We make a sliding machine door, 540 mm wide, from 2 mm painted steel sheet whose top is bent back over the work opening, and we need a stiffener for each end of that overhang: 400 a year, for two doors per machine. Taking the door's front face and its flat top as datums, the outside of the sheet is upright up to 46 mm below the top, slopes to the top at 50 mm back, and runs level to 207 mm back, where a lip turns up; the bends have 2 mm inside radii, and the door's side flanges, 45 mm deep from the front face, stop 66 mm below the top. A shoe at the lip runs in a fixed guide and steadies the door, so every push or pull by hand works on the bends, in coolant splash and oil mist.

Left to itself, the overhang is only a 2 mm sheet, with a second moment of area of 540 × 2³ / 12 = 360 mm⁴. An upright plate at each end stiffens it with little material. Below the level part each plate is at least 31 mm deep, and the two together have 2 × 2 × 31³ / 12 = 9,900 mm⁴.

I cut the plate on the laser from 2 mm DC01, the same thickness as the door, and weld it in before the door is coated. It needs no bend of its own.

Its upper edge follows the inside of the door's sheet, with small clipped corners at the bends. It runs back the full 207 mm to the lip, so that the shoe's end of the overhang is held too. At the front it goes down to the side flange and meets it at the same depth, which carries the stiff edge on round the slope. The plate is flat, so one shape serves both ends of both doors.

CAD program (FreeCAD, mm):

```python
"""Door cheek, drawn where it stands in the machine: y from the enclosure's front, z from the floor, x from the plate's middle.

The door's front face lies at y = 48, and its flat top at z = 1696.
"""

import FreeCAD as App
import Part
from FreeCAD import Vector

SHEET = 2
DOOR_Y = (48, 93)
DOOR_Z = (445, 1696)
DOOR_KNEE = (98, 1650)
DOOR_RETURN = 255

DOOR_FLANGE_TOP = DOOR_KNEE[1] - 20

front, under, low = DOOR_Y[0] + SHEET, DOOR_Z[1] - SHEET, DOOR_Z[1] - 33
outline = [
    (front, DOOR_FLANGE_TOP),
    (front, DOOR_KNEE[1] - 2),
    (front + 1, DOOR_KNEE[1]),
    (DOOR_KNEE[0], under - 0.8),
    (DOOR_KNEE[0] + 2, under),
    (DOOR_RETURN, under),
    (DOOR_RETURN, low),
    (DOOR_Y[1] + 28, low),
    (DOOR_Y[1], low - 26),
    (DOOR_Y[1], DOOR_FLANGE_TOP),
]
points = [Vector(-SHEET / 2, y, z) for y, z in outline]
cheek = Part.Face(Part.makePolygon(points + points[:1])).extrude(Vector(SHEET, 0, 0))

result = cheek
Part.show(result)
```
